Design the shell of a small round car mirror, for the glass and the front of a ball joint. From the crown of the glass, seen from the front, the 7 mm ball's centre lies 16 mm right, 29.1 mm down and 7.2 mm back. Its 4.7 mm neck comes from below and tilts 15° each way. The glass, 52 mm across, 1.8 mm thick and convex at 300 mm radius, sticks to a 0.8 mm foam ring of 42 to 50 mm diameter. A clamp plate closes the joint, its face 1.9 mm behind the ball's centre. Its 6 x 2 mm heel, 16 mm above that centre, reaches 0.5 mm in front of it. An M2.5 screw, 6.5 mm above the centre, pulls the plate with 190 N into a 3.5 x 4 mm heat-set insert. The shell needs a bright metal look outdoors, from -30 to 70 °C, and low weight. Yearly need: 100,000.

A light shell with a bright metal look points to ABS, injection moulded and plated with copper, nickel and chrome. Everything is laid out to pull along the mirror's axis, with one slide from below for the socket's outside.

The dish is 57 mm across, with a floor that thickens from 1.8 mm at the centre to 2.5 mm at the tape's shoulder. The glass has 0.3 mm of room round it, because ABS shrinks about 0.09 mm more at that radius by -30 °C. The tape's shoulder is coned 4.4° to match the back of the glass.

A boss runs up the back and ends in a flat 1.5 mm behind the ball's centre, so the half seat, the insert's hole and the heel's pocket all open backwards. That leaves 0.4 mm under the plate, and the clamping force goes to ball and heel. The seat has 0.06 mm of extra room so that plating doesn't wedge the ball, and its lip reaches under the ball to hold the head on. The insert loads the plastic with 4.3 MPa of shear. Its hole is 3.2 mm wide, because one of 3.5 mm, the same as the knurl, would give it no hold. The hole is masked during plating, so that the knurl melts into bare ABS. A gusset ties the boss to the rim.

The part in build123d (millimetres):

```python
"""Housing. The origin is on the mirror's axis at the rim's front, 0.27 mm in front of the glass's crown.

Seen from the front, x points right, y to the back and z up.
"""

from math import radians, sin, sqrt, tan
from build123d import *

DRAFT = 1.5  # of the mouldings
TAPER = tan(radians(DRAFT))
BALL_D = 7
GLASS_D = 52
GLASS_THICK = 1.8
GLASS_CURVE = 300  # radius of the convex face
GLASS_RECESS = 1.4  # its edge behind the rim's front
GLASS_ROOM = 0.3  # round its edge
TAPE_OUTER_R, TAPE_INNER_R = 25, 21
TAPE_THICK = 0.8
HEAD_R = 28.5
RIM_MOUTH_R = 26.9
RIM_EDGE_R = 0.6
RIM_STEP = 1.2
BACK_EDGE_R = 5
BACK_SLOPE = 12  # of the dome at its edge
WALL = 1.8
SEAT_CORNER_R = 1
SOCKET = Vector(16, 7.5, -29.1)  # centre of the ball's seat
SOCKET_DROP = 2.5  # from there to the mouth
BOSS = [  # x, y, z from the seat; half width, half depth
    (0, 0, -SOCKET_DROP, 4.7, 4.8), (0, 0, 1.5, 5.1, 5.2), (0, 0, 5.5, 5.5, 5.6), (-0.3, -0.3, 10, 6.1, 6.1),
    (-0.9, -1.6, 14.5, 6.9, 7.3), (-2.0, -4.9, 18.5, 7.2, 7.7), (-3.5, -9, 21, 6.8, 7.2)]
GUSSET = [  # ties the front of the boss to the rim
    (-1.2, -2.8, 0.5, 2.2, 1.7), (-2.6, -3.5, 1.8, 3.7, 2.0), (-4.2, -3.9, 4, 5.6, 2.3), (-5, -4.2, 9, 6.5, 2.5)]
BOSS_EDGE_R = 0.4
BOSS_BLEND_R = 1
BOSS_FLAT = 1.5  # behind the seat's centre, where the clamp plate takes over
CORE_Z, CORE_SIZE, CORE_DEPTH = 12, (7, 3), 2.5  # cores out the boss from the flat
LIP_D, MOUTH_D = 6.4, 7
SEAT_ROOM = 0.06  # at the flanks of the housing's seat, so that the ball doesn't wedge it once it is plated
NOTCH_FRONT, NOTCH_DEPTH, NOTCH_R = -0.4, 2.5, 2.4  # at both sides of the mouth; the plate is their rear edge
PLATE_GAP = 0.4  # stays open, so that the screw's force goes onto the ball and the heel
HEEL_Z, HEEL_LENGTH, HEEL_WIDTH = 16, 6, 2
POCKET_DEPTH, POCKET_ROOM = 2, 0.2  # in the housing: it locates the heel
PINCH_Z = 6.5
INSERT_D, INSERT_LENGTH = 3.5, 4  # over its knurl
INSERT_HOLE_D, INSERT_HOLE_DEPTH = INSERT_D - 0.3, 4.8  # masked during plating, so that the knurl melts into bare ABS


def sag(r):
    """How far the glass at radius r lies behind its crown."""
    return GLASS_CURVE - sqrt(GLASS_CURVE**2 - r**2)


GLASS_CROWN = GLASS_RECESS - sag(GLASS_D / 2)
SEAT_DEPTH = GLASS_CROWN + GLASS_THICK + sag(TAPE_INNER_R) + TAPE_THICK  # at the shoulder's inner edge
SEAT_SLOPE = (sag(TAPE_OUTER_R) - sag(TAPE_INNER_R)) / (TAPE_OUTER_R - TAPE_INNER_R)  # it follows the back of the glass


def flowing(origin, rows):
    """A smooth body through level ellipses."""
    with BuildPart() as body:
        for x, y, z, a, b in rows:
            with BuildSketch(Plane(origin + (x, y, z))):
                Ellipse(a, b)
        loft()
    return body.part


def boss():
    """The outside of the socket, about the centre of its seat."""
    with BuildPart() as body:
        add(flowing(Vector(), BOSS))
        fillet(body.faces().sort_by(Axis.Z)[0].edges(), BOSS_EDGE_R)
    return body.part


def ball_seat(room=0):
    """The room for the ball, with the lip under it and the flared mouth."""
    r, lip_r = BALL_D / 2 + room, LIP_D / 2 + room
    lip = (lip_r, -sqrt(r**2 - lip_r**2))
    with BuildPart() as seat:
        with BuildSketch(Plane.XZ):
            with BuildLine():
                Polyline(lip, (MOUTH_D / 2 + room, -SOCKET_DROP), (0, -SOCKET_DROP), (0, r))
                ThreePointArc(lip, (r, 0), (0, r))
            make_face()
        revolve()
    return seat.part


def facing_back(y, z=0):
    """A plane across the mirror's axis, whose normal points to the back."""
    return Plane((0, y, z), x_dir=(-1, 0, 0), z_dir=(0, 1, 0))


def heel(room=0):
    """The clamp plate's heel; with room round it, the pocket that it stands in."""
    with BuildPart() as rib:
        with BuildSketch(facing_back(BOSS_FLAT - POCKET_DEPTH, HEEL_Z)):
            SlotOverall(HEEL_LENGTH + 2 * room, HEEL_WIDTH + 2 * room)
        extrude(amount=POCKET_DEPTH + PLATE_GAP, taper=-DRAFT)
    return rib.part


def socket_room():
    """All that the boss is open to from the back: the front of the seat, the insert's hole, a cored slot and the heel's pocket."""
    seat = Pos(0, SEAT_ROOM) * ball_seat(SEAT_ROOM)
    with BuildPart() as room:
        add(seat)
        extrude(section(seat, facing_back(SEAT_ROOM), mode=Mode.PRIVATE), amount=BALL_D, dir=(0, 1, 0))
        split(bisect_by=Plane.XY.offset(BALL_D / 2), keep=Keep.BOTTOM)
        with BuildSketch(facing_back(BOSS_FLAT, PINCH_Z)):
            Circle(INSERT_HOLE_D / 2)
        extrude(amount=-INSERT_HOLE_DEPTH)
        chamfer(room.edges(Select.LAST).sort_by(Axis.Y)[0], INSERT_HOLE_DEPTH - INSERT_LENGTH)
        with BuildSketch(facing_back(BOSS_FLAT, CORE_Z)):
            SlotOverall(*CORE_SIZE)
        extrude(amount=-CORE_DEPTH, taper=DRAFT)
        fillet(room.faces(Select.LAST).sort_by(Axis.Y)[0].edges(), SEAT_CORNER_R)
        add(heel(POCKET_ROOM))
    return room.part


dome_r = BACK_EDGE_R + (HEAD_R - BACK_EDGE_R) / sin(radians(BACK_SLOPE))
seat_r = GLASS_D / 2 + GLASS_ROOM
corner = (seat_r, SEAT_DEPTH + (seat_r - TAPE_INNER_R) * SEAT_SLOPE)
with BuildPart() as housing:
    # Dish
    with BuildSketch():
        with BuildLine():
            face = Line((0, 0), (HEAD_R - RIM_EDGE_R, 0))
            rim = JernArc(face @ 1, face % 1, RIM_EDGE_R, 90)
            edge = JernArc(rim @ 1, rim % 1, BACK_EDGE_R, 90 - BACK_SLOPE)
            dome = JernArc(edge @ 1, edge % 1, dome_r, BACK_SLOPE)
            Line(dome @ 1, face @ 0)
        make_face()
    revolve(axis=Axis.Y)
    # Socket boss, running up the back
    with Locations(SOCKET):
        add(boss())
    fillet(housing.edges(Select.NEW).filter_by(lambda edge: edge.center().Y > RIM_EDGE_R), BOSS_BLEND_R)
    add(flowing(SOCKET, GUSSET))
    # Stepped rim, the coned shoulder for the tape, and the hollow behind the glass
    with BuildSketch() as room:
        with BuildLine():
            inside = Polyline((0, -HEAD_R), (RIM_MOUTH_R, -HEAD_R), (RIM_MOUTH_R, 0), (RIM_MOUTH_R - RIM_STEP * TAPER, RIM_STEP),
                              (seat_r + (corner[1] - RIM_STEP) * TAPER, RIM_STEP), corner, (TAPE_INNER_R, SEAT_DEPTH))
            floor = dome @ 1 - Vector(0, WALL)
            TangentArc(floor, inside @ 1, tangent=(1, 0))
            Line(floor, inside @ 0)
        make_face()
        fillet(room.vertices().sort_by_distance(corner)[0], SEAT_CORNER_R)
    revolve(axis=Axis.Y, mode=Mode.SUBTRACT)
    # Flat for the clamp plate, the socket, and the notches in its mouth
    split(bisect_by=facing_back(SOCKET.Y + BOSS_FLAT), keep=Keep.BOTTOM)
    with Locations(SOCKET):
        add(socket_room(), mode=Mode.SUBTRACT)
    with BuildSketch(Plane(SOCKET + (0, NOTCH_FRONT, -SOCKET_DROP), x_dir=(0, 1, 0), z_dir=(1, 0, 0))):
        RectangleRounded(BALL_D, 2 * NOTCH_DEPTH, NOTCH_R, align=(Align.MIN, Align.CENTER))
    extrude(amount=BALL_D, both=True, mode=Mode.SUBTRACT)

result = housing.part
```
